- Removable roof for an outdoor transformer's case, shedding rain past the joints beneath. It lifts straight up by hand.
- In mm, from the case's front face, middle and top edge.
- Case: 380 wide, 735 deep. A foam seal on its top is 6 thick, to be squeezed to 4; it then pushes back with about 110 N.
- Front cover: its outer face is 4 in front and its top edge 1 below the case's. It must slide down and out with the lid on.
- Lifting lugs at both sides, 392 apart. They stand on pads against the case's sides, whose top edges are 19.5 below the case's.
- M6 screw points, 61 each side of the middle and 10 below the top edge, front and rear. The rear ones are in the back wall, and their screws earth the lid. The front ones clamp spacers, 10 across and 5 long, onto the cover.
- 300 a year.

Rain must leave the lid below the joints it covers, so I make a shallow pan with a 25 mm rim all round. The rim ends 19 mm below the case's top edge and 18 below the cover's. That is 0.5 mm above the lifting lugs' pads, so it can't be deeper.

It is 2 mm S235, laser cut, bent and powder coated. The outside of the rear rim is masked round its slots, so that the screw heads seat on bare steel and earth the lid. The rims lap at the corners, and the gaps left by bending are welded shut.

Inside, the lid is 382 wide, 1 mm of play a side. Outside it is 386, which leaves 3 mm to each lifting lug. The front rim stands 2.5 mm clear of the cover, so the cover can slide out beneath it.

The screws hold the seal down through level slots, which leave play sideways but little in height. At the rear they are 9 x 6.6 mm. The front ones, 12.5 x 10.5, ride on the spacers. Gap and rim take 4.5 of the spacer's 5 mm, so the screw heads never pull the rim onto the cover.

The model, in FreeCAD:

```python
"""Lid. A pan with four downturned rims, which lap at the corners; z = 0 is its top."""

import math

import FreeCAD as App
import Part
from FreeCAD import Vector

M5 = 5
M6 = 6
M8 = 8
M10 = 10
M12 = 12
CASE_W, CASE_D, CASE_TOP = 380, 735, 684
SHEET, BEND_R = 2, 2
CORNER_RELIEF = 5
HALF_W = CASE_W / 2
LID_RIM, LID_PLAY = 25, 1
LID_GAP = 2.5  # the rear rim is screwed to the back wall, and the front rim stands this far clear of the cover
SPACER_SLOT = (12.5, 10.5)
LID_CORNER_GAP = 0.5  # this gap and the bend relief are welded shut, and drawn as folded
GASKET_SET = 2
LID_GASKET_SET = 4
LID_SLOT_L = 9
COVER_Y = -GASKET_SET - SHEET
LID_TOP, LID_FRONT, LID_BACK = CASE_TOP + LID_GASKET_SET + SHEET, COVER_Y - LID_GAP - SHEET, CASE_D + SHEET
PAIR_X = 61
LID_SCREW_Z = 674
LID_SCREWS = [(side * PAIR_X, LID_SCREW_Z) for side in (-1, 1)]
CLEAR = {M5: 5.5, M6: 6.6, M8: 9, M10: 11, M12: 13.5}
REAR = Vector(0, 1, 0)


def bent_section(u0, u1, rim, t, r):
    """Section in XZ of a strip with two square bends of inside radius r. Its outer faces are at u0, u1 and z = 0."""
    outer = r + t
    k = math.sqrt(0.5)

    def line(a, b):
        return Part.LineSegment(Vector(a[0], 0, a[1]), Vector(b[0], 0, b[1])).toShape()

    def bend(u, side, radius):
        """Quarter arc from the rim to the top, about (u, -outer)."""
        return Part.Arc(
            Vector(u + side * radius, 0, -outer),
            Vector(u + side * radius * k, 0, -outer + radius * k),
            Vector(u, 0, -outer + radius),
        ).toShape()

    c0, c1 = u0 + outer, u1 - outer
    edges = [
        line((u0, -rim), (u0, -outer)),
        bend(c0, -1, outer),
        line((c0, 0), (c1, 0)),
        bend(c1, 1, outer),
        line((u1, -outer), (u1, -rim)),
        line((u1, -rim), (u1 - t, -rim)),
        line((u1 - t, -rim), (u1 - t, -outer)),
        bend(c1, 1, r),
        line((c1, -t), (c0, -t)),
        bend(c0, -1, r),
        line((u0 + t, -outer), (u0 + t, -rim)),
        line((u0 + t, -rim), (u0, -rim)),
    ]
    return Part.Face(Part.Wire(edges))


def slot_face(u, y, z, length, height):
    """A level slot, centred on (u, y, z) and square to y."""
    r = height / 2
    h = length / 2 - r
    edges = [
        Part.LineSegment(Vector(u - h, y, z - r), Vector(u + h, y, z - r)).toShape(),
        Part.Arc(Vector(u + h, y, z - r), Vector(u + h + r, y, z), Vector(u + h, y, z + r)).toShape(),
        Part.LineSegment(Vector(u + h, y, z + r), Vector(u - h, y, z + r)).toShape(),
        Part.Arc(Vector(u - h, y, z + r), Vector(u - h - r, y, z), Vector(u - h, y, z - r)).toShape(),
    ]
    return Part.Face(Part.Wire(edges))


x = HALF_W + LID_PLAY + SHEET
setback = SHEET + BEND_R

across = bent_section(-x, x, LID_RIM, SHEET, BEND_R)
across = across.translated(REAR * (LID_FRONT + setback))
across = across.extrude(REAR * (LID_BACK - LID_FRONT - 2 * setback))

along = bent_section(LID_FRONT, LID_BACK, LID_RIM, SHEET, BEND_R)
along = along.rotated(Vector(0, 0, 0), Vector(0, 0, 1), 90)
along = along.translated(Vector(setback - x, 0, 0))
along = along.extrude(Vector(2 * (x - setback), 0, 0))

# Below the bend reliefs the rims run on and close the corners
rims = []
rim_h = LID_RIM - CORNER_RELIEF
for y in (LID_FRONT, LID_BACK - SHEET):
    rims.append(Part.makeBox(2 * x, SHEET, rim_h, Vector(-x, y, -LID_RIM)))
side_y = LID_FRONT + SHEET + LID_CORNER_GAP
side_l = LID_BACK - SHEET - LID_CORNER_GAP - side_y
for face in (-x, x - SHEET):
    rims.append(Part.makeBox(SHEET, side_l, rim_h, Vector(face, side_y, -LID_RIM)))

lid = along.multiFuse([across] + rims).removeSplitter()

# Level slots leave play sideways, and hold the gasket squeezed. The front ones slide on the screws' spacers, so that the rim never pinches the cover
for y, slot in ((LID_FRONT, SPACER_SLOT), (LID_BACK - SHEET, (LID_SLOT_L, CLEAR[M6]))):
    for u, z in LID_SCREWS:
        lid = lid.cut(slot_face(u, y, z - LID_TOP, *slot).extrude(REAR * SHEET))

result = lid
Part.show(result)
```
